A slope mower's cutting deck carries its engine and hangs from four arms. Origin on the engine's axis at the deck's top face; x forward.

- Engine, on a 5 mm base plate: 75 mm spigot, four M10 bolts on the diagonals at radius 127; it runs at 38 Hz.
- Generator: 20 mm shaft 345 behind, bolts 72 either side; it slides 45 mm to tension its belt.
- Lugs for the arms stand on top at (189, ±285) and (−398, ±250). Hanging mass: 78 kg.
- Blades sweep 800 mm across, their edges 121 below the top. Standing grass enters at the front; stones must not leave at the sides.
- Exhaust pipe, 26 mm, down through (225, −160).
- M6 screws: belt tray (−390/−160/70, ±130); generator guard (−397/−297, ±105).
- Rear rubber flap: five M6 screws 140 apart, 24 below the top.
- The frame's sides are 872 apart. From x = −266 rearward the track drives' gear cases stand 31 mm in from each side, at the deck's height.

The plate has to be guard and engine bearer at once, so its skirts do both jobs. It is 3 mm S235, laser-cut with all its holes and bent down along every edge.

The side skirts are 126 mm deep and end 5 mm below the blade edges. At 836 mm over the outside they leave 18 mm to the frame and 15 mm to the blades on each side. Toward the rear the deck tapers, to pass between the gear cases. The two skirts of each side meet at that knee and are welded over their whole depth, so one deep beam runs from the front lugs to the rear ones.

The front has a 70 mm lip, bent 42°, which stiffens the edge and carries chains. With nothing hung in the 830 mm mouth, the blades could throw stones out forward. The lip has 41 holes of 8 mm, 20 mm apart and 8 mm from its edge, for 5 mm chains that hang side by side across the whole mouth. At 82 mm long the chains end level with the skirts, and stay about 15 mm clear of the blades when the grass swings them back. From a 30 mm lip they would have to be 109 mm long, and would swing 3 mm into the blades. The side skirts run on 56 mm past the top plate, to the lip's edge, or stones would leave at the sides between skirts and chains. The chains are bought and hang by their end links; the mower must not run without them. Chains, longer lip and longer skirts add just under 3 kg to the hanging mass. The rear flange is short and takes the flap. Slots let the generator slide, and the exhaust hole is 46 mm, 10 mm clear of the pipe all round. The tray's 8.7 mm holes take clinch nuts.

The part in build123d (millimetres):

```python
"""Deck."""

import math
from build123d import *

RIGHT, LEFT = -1, 1
SIDES = {RIGHT: "right", LEFT: "left"}


def polar(radius, angle, centre=(0, 0)):
    return centre[0] + radius * math.cos(math.radians(angle)), centre[1] + radius * math.sin(math.radians(angle))


def heading(a, b):
    return math.degrees(math.atan2(b[1] - a[1], b[0] - a[0]))


def runs(circles):
    """The straight runs of a belt laid anticlockwise round (x, y, r) circles: start, end and outward angle of each."""
    out = []
    for a, b in zip(circles, circles[1:] + circles[:1]):
        angle = heading(a, b) - math.degrees(math.acos((a[2] - b[2]) / math.dist(a[:2], b[:2])))
        out.append((polar(a[2], angle, a), polar(b[2], angle, b), angle))
    return out


def belt_length(circles):
    r = runs(circles)
    return sum(math.dist(a, b) + c[2] * math.radians((angle - before[2]) % 360) for (a, b, angle), before, c in zip(r, r[-1:] + r, circles))


def tensioned(circles_at, length, x):
    """Where the sliding wheel stands when the belt is taut."""
    for _ in range(20):
        x += (length - belt_length(circles_at(x))) / 2
    return round(x, 1)


DECK_Z, DECK_T, DECK_Y, DECK_X, SKIRT_H = 221, 3, 418, (-450, 470), 126
DECK_TAPER = (-115, 325)
LIP_ANGLE, LIP_L = 42, 70
CHAIN_HOLE, CHAIN_EDGE, CHAINS = 8, 8, range(-400, 401, 20)  # the chains' holes: diameter, distance from the lip's edge, places across the mouth
ENGINE_X = 55
ENGINE_BOLTS = [polar(127, a) for a in (45, 135, 225, 315)]
ENGINE_PULLEY = 140
GENERATOR_PULLEY = 75
BELT_L = 1030
BELT_SPAN = tensioned(lambda x: [(0, 0, ENGINE_PULLEY / 2), (x, 0, GENERATOR_PULLEY / 2)], BELT_L, 340)
GENERATOR_EAR_Y = 72
GUARD_X = -292
GUARD_Y = 90
GUARD_SCREWS = [(x, s * (GUARD_Y + 15)) for x in (-50, 50) for s in SIDES]
TRAY_Y = 115
TRAY_SCREWS = [(x, s * (TRAY_Y + 15)) for x in (-390, -160, 70) for s in SIDES]
EXHAUST_AT = (225, -160)
EXHAUST_HOLE = 46
FLAP_SCREWS = (-280, -140, 0, 140, 280)
FLAP_SCREW_Z = DECK_Z - 24


def outline(*corners):
    """A face through corners (x, y), rounded where a radius follows."""
    if sum(a[0] * b[1] - b[0] * a[1] for a, b in zip(corners, corners[1:] + corners[:1])) < 0:
        corners = corners[::-1]
    face = Face(Wire.make_polygon([c[:2] for c in corners]))
    for x, y, *radius in corners:
        if radius:
            face = face.fillet_2d(radius[0], [nearest(face, (x, y))])
    return face


def nearest(shape, point):
    return min(shape.vertices(), key=lambda v: math.dist((v.X, v.Y), point))


def flange(a, b, angle, length, t, corner, seams=()):
    """A flange bent down, at an inner radius of t, from the edge a-b of a sheet whose top is z = 0. At an end that is among the seams, its leg runs out square to meet the next one."""
    seam_a, seam_b = a in seams, b in seams
    along = (Vector(b) - Vector(a)).normalized()
    a, b, down = Vector(a) + along * t / 2, Vector(b) - along * t / 2, Vector(0, 0, -t)
    root, axis, out = Face(Wire.make_polygon([a, b, b + down, a + down])), Axis(a + down * 2, along), down.cross(along) / t * length
    a, b = a - along * t / 2 * seam_a, b + along * t / 2 * seam_b
    tips = [(p.X, p.Y) if seam else (p.X, p.Y, corner) for p, seam in ((a + out, seam_a), (b + out, seam_b))]
    leg = Solid.extrude(outline((a.X, a.Y), *tips, (b.X, b.Y)), down)
    return [Solid.revolve(root, angle, axis), leg.rotate(axis, angle)]


def rod(a, b, d):
    way = Vector(b) - Vector(a)
    return Solid.make_cylinder(d / 2, way.length, Plane(a, z_dir=way))


def cut_holes(d, places):
    """Round holes in the sketch at hand."""
    for place in places:
        add(Face(Wire.make_circle(d / 2)).translate(place), mode=Mode.SUBTRACT)


CRANK_HOLE, GENERATOR_HOLE, TENSION_TRAVEL = 76, 40, 45

edge = 2 * DECK_T
rear, front, knee = DECK_X[0] + edge - ENGINE_X, DECK_X[1] - ENGINE_X, DECK_TAPER[0] - ENGINE_X
half = [(rear, edge - DECK_TAPER[1]), (knee, edge - DECK_Y), (front, edge - DECK_Y)]
plan = half + [(x, -y) for x, y in half[::-1]]
skirt = (90, SKIRT_H - edge)
seams = [p for p in plan if p[0] == knee]  # each side's two skirts are MIG butt-welded over their whole depth, into one beam from the front lugs to the rear ones
with BuildPart() as deck:
    with BuildSketch():
        add(outline(*plan))
        cut_holes(CRANK_HOLE, [(0, 0)])
        cut_holes(11, ENGINE_BOLTS)
        cut_holes(6.6, [(GUARD_X - ENGINE_X + x, y) for x, y in GUARD_SCREWS])
        cut_holes(8.7, TRAY_SCREWS)
        cut_holes(EXHAUST_HOLE, [EXHAUST_AT])
        with Locations((-BELT_SPAN, 0)):
            SlotCenterToCenter(TENSION_TRAVEL, GENERATOR_HOLE, mode=Mode.SUBTRACT)
            with GridLocations(0, 2 * GENERATOR_EAR_Y, 1, 2):
                SlotCenterToCenter(TENSION_TRAVEL, 9, mode=Mode.SUBTRACT)
        with Locations((front - 41, 0)):
            SlotOverall(26, 7, mode=Mode.SUBTRACT)
    extrude(amount=-DECK_T)
    for a, b, (angle, length) in zip(plan, plan[1:] + plan[:1], (skirt, skirt, (LIP_ANGLE, LIP_L), skirt, skirt, (90, 34))):
        add(flange(a, b, angle, length, DECK_T, 8, seams))
    add([rod((rear - edge, y, FLAP_SCREW_Z - DECK_Z), (rear, y, FLAP_SCREW_Z - DECK_Z), 6.6) for y in FLAP_SCREWS], mode=Mode.SUBTRACT)
    lip = polar(edge, 90 - LIP_ANGLE, (front, -edge))  # where the lip's flat part starts, in x and z
    tip, hole = (polar(d, -LIP_ANGLE, lip) for d in (LIP_L, LIP_L - CHAIN_EDGE))
    # The side skirts run on beside the lip, to its edge, so that no stone leaves between them and the chains
    cheek = outline((front - 20, -edge), (front + edge / math.sin(math.radians(LIP_ANGLE)), -edge), tip, (tip[0], -SKIRT_H, 8), (front - 20, -SKIRT_H))
    add([Solid.extrude(Plane.XZ.offset(-s * DECK_Y) * cheek, (0, -s * DECK_T, 0)) for s in SIDES])
    above, below = (polar(d, 90 - LIP_ANGLE, hole) for d in (1, -DECK_T - 1))
    add([rod((above[0], y, above[1]), (below[0], y, below[1]), CHAIN_HOLE) for y in CHAINS], mode=Mode.SUBTRACT)

result = deck.part
```
